The drive bay of a laboratory machine is open at the rear. This panel closes it against fingers and splashes, and comes off for service from behind. Datum: the corner where the side frame's inner face, the floor's top and the machine's rear plane meet.
- The opening reaches 60.5 mm sideways from the frame and 190 mm up from the floor.
- The front cover ends in a flange whose rear face is 18 mm ahead of the rear plane. It holds an M3 nut 48.5 mm from the frame and 169 mm up. The flange starts 146 mm up and ends 42.5 mm from the frame. Below it, the cover's side wall stops 21 mm ahead of the rear plane.
- A wire duct stands on the bay and is open to it. Its rear face is 20 mm ahead of the rear plane.
- The frame has M3 threads in its inner face, 8 mm ahead of the rear plane, 24 and 169 mm up. That face is flat to 2 mm from the rear plane.
- Motors and wires come to 23 mm from the rear plane. The motors' brackets, on the frame, come to 20 mm, and to 18.5 mm at the end of their belt adjustment.
- Nothing may project behind the machine.
- Surfaces are wiped with 70% ethanol.
- Make 150 a year.

A single angle covers the bay: a panel 60.5 mm wide and 195.8 mm high, with one flange along the frame. It is laser-cut from 1.5 mm 5052 aluminium and bent once, so 150 a year need no tooling. It is powder coated against ethanol.

The flange points to the rear. Its two screws then sit outside the closed bay, where a key reaches them. Turned inward, the flange would put them behind the panel. It is 16 mm deep and ends 2 mm ahead of the rear plane, where the frame's flat face ends too.

The panel lies against the rear of the front cover's flange and shares one screw with it, near the top. This ties the cover's free rear end to the frame. Three screws in all release the panel, and the front cover can stay on.

A bare panel would keep fingers out but not splashes. Below the cover's flange, a slit 3 mm wide and 146 mm high would stay open between the panel and the cover's side wall. At the top, one 2 mm wide and 42.5 mm long would stay open behind the wire duct. Strips of closed-cell EPDM foam, 6 mm wide and 4 mm thick, are stuck to the panel's front face to close them. One runs along the free edge from the bottom up to the flange, where the side wall presses it to 3 mm.

The other strip needs the duct's rear wall to press on, and that starts 190 mm up. The panel therefore ends 6 mm higher, 196 mm above the floor. The strip lies across the whole width of these 6 mm, where the duct presses it to 2 mm, and runs on over the bend to the frame. The panel goes on after the duct, which would drag the foam if it were slid in later.

The side wall has two slots for the decks, each 13 mm high, which run out at its rear edge. The foam has nothing to press on there, so splashes from the side can still enter, as they can along the whole of these slots. Only the cover's designer could shield them.

The lower edge stands 0.2 mm off the floor, so the panel rests on its screws and not on the coating.

The part in OpenSCAD (millimetres):

```openscad
// Drive back.
// The origin is on the bench under the machine's middle: x runs toward the side frame, y to the rear, z up.
// The brief's datum corner lies at [HALF_W, HALF_D, BASE_TOP].

$fn = 96;

CLEARANCE = 3.4;  // for M3
SCREW_LENGTH = 6;
SHEET = 1.5;  // covers; bent at a radius of one thickness
HALF_W = 307;
HALF_D = 225;
BASE_TOP = 31;
FRAME_EDGE = 2;
HOUSING_X = 246.5;
HOUSING_Y = [-215, 207];
HOUSING_TOP = 221;
DUCT_LAP = 6;  // over the wire duct's rear wall, for a strip of foam 6 wide and 4 thick
eps = 0.01;

DRIVE_BACK_SCREWS = [for (z = [55, 200]) [HALF_W - SHEET, HOUSING_Y[1] + 10, z]];
CLINCH_SCREW = [HOUSING_X + 12, HOUSING_Y[1] + SHEET, 200];

function arc(center, r, from, to, steps = 24) =
    [for (i = [0 : steps])
        let (a = from + (to - from) * i / steps)
        center + r * [cos(a), sin(a)]];

// A sheet along the front of a rectangle, with a flange folded back along its right side.
module folded(xs, ys, t = SHEET) {
    bend = [xs[1] - 2 * t, ys[0] + 2 * t];
    polygon(concat(
        [[xs[0], ys[0]]],
        arc(bend, 2 * t, -90, 0),
        [[xs[1], ys[1]], [xs[1] - t, ys[1]]],
        arc(bend, t, 0, -90),
        [[xs[0], ys[0] + t]]
    ));
}

// A clearance hole, down from where the screw's head seats.
module clear_for() {
    translate([0, 0, -SCREW_LENGTH])
        cylinder(d = CLEARANCE, h = SCREW_LENGTH + eps);
}

difference() {
    translate([0, 0, BASE_TOP + 0.2])
        linear_extrude(HOUSING_TOP + DUCT_LAP - BASE_TOP - 0.2)
            folded([HOUSING_X, HALF_W], [HOUSING_Y[1], HALF_D - FRAME_EDGE]);

    for (p = DRIVE_BACK_SCREWS)
        translate(p) rotate([0, -90, 0]) clear_for();

    translate(CLINCH_SCREW) rotate([-90, 0, 0]) clear_for();
}
```
